Design the driving gear of an internal gear pump. Distances run from the shaft's shoulder toward the head.

- Shaft: 22.025 mm seat, ending at 24.2 mm, with a 6 x 6 x 20 mm key standing 2.5 mm above the nominal 22 mm seat.
- Bracket face: 2.5 mm behind the shoulder.
- Case: 82.5 mm bore.
- Head: running face at 41.65 mm; the rotor runs 0.15 mm from it.
- On the head stands a crescent 16.95 mm long, 32.3 mm in outside radius about the shaft.
- Idler: eight teeth, 16.96 mm long, axis 10 mm off the shaft's. Its flanks will be cut to suit yours.

Liquid has to pass radially between the teeth. Torque is up to 15 N·m at 1,150 rpm, either way, in corrosive liquid at 10 bar. We build 600 pumps a year and own no gear-cutting machine.

Liquid must pass between the teeth, so they stand axially from a disc instead of hanging inside a closed ring. Eleven of them put the pitch radius at 10 x 11/3 = 36.7 mm, between the crescent at 32.3 and the case at 41.25. Ten or twelve would miss that band.

Each tooth is a 16 mm circle trimmed inside and out, 17 mm long. The narrowest gap is 6.5 mm, so a 6 mm end mill cuts them all. If one tooth took the full torque at its tip, 410 N x 17 mm / 247 mm³ gives 28 MPa.

The outside is 82.26 mm, 0.24 mm under the bore. An 8.5 mm hub, a 16 mm disc and the teeth add up to 41.5 mm, which leaves the 0.15 mm at the head.

It is a 316 casting, turned, milled and ground. The keyway is broached, with 0.3 mm over the key. The 22 mm H7 bore presses onto the shaft.

The model, in OpenSCAD:

```openscad
// Rotor.

$fn = 192;

ROTOR_TEETH = 11;
TOOTH_L = 17;
TOOTH_CIRCLE = 80;
TOOTH_D = 16;
CASE_BORE = 82.5;
TIP_PLAY = 0.24;
ROTOR_D = CASE_BORE - TIP_PLAY;
ROTOR_BORE = 65;
ROTOR_DISC = 16;
HUB_D = 40;
HUB_L = 8.5;
ROTOR_L = HUB_L + ROTOR_DISC + TOOTH_L;
EDGE = 0.5;
SEAT_D = 22;
KEY_W = 6;
KEY_HUB = 2.8;
eps = 0.01;

// Half of a turned section, from [diameter, z] points.
module half(points) {
    polygon([for (p = points) [p[0] / 2, p[1]]]);
}

// A turned body between two outlines that both run up z.
module turned(outside, inside) {
    rotate_extrude()
        half(concat(outside, [for (i = [len(inside) - 1 : -1 : 0]) inside[i]]));
}

module rotor_teeth() {
    translate([0, 0, HUB_L + ROTOR_DISC - eps])
        linear_extrude(TOOTH_L + eps)
            intersection() {
                difference() {
                    circle(d = ROTOR_D);
                    circle(d = ROTOR_BORE);
                }
                for (i = [0 : ROTOR_TEETH - 1])
                    rotate((i + 0.5) * 360 / ROTOR_TEETH)
                        translate([TOOTH_CIRCLE / 2, 0])
                            circle(d = TOOTH_D);
            }
}

ROTOR_BACK = [
    [HUB_D - 2, 0],
    [HUB_D, 1],
    [HUB_D, HUB_L],
    [ROTOR_D - 2 * EDGE, HUB_L],
    [ROTOR_D, HUB_L + EDGE],
    [ROTOR_D, HUB_L + ROTOR_DISC]
];
ROTOR_SEAT = [
    [SEAT_D + 2, 0],
    [SEAT_D, 1],
    [SEAT_D, HUB_L + ROTOR_DISC]
];

module keyway() {
    translate([0, -KEY_W / 2, -eps])
        cube([SEAT_D / 2 + KEY_HUB, KEY_W, ROTOR_L + 2 * eps]);
}

difference() {
    union() {
        turned(ROTOR_BACK, ROTOR_SEAT);
        rotor_teeth();
    }
    keyway();
}
```
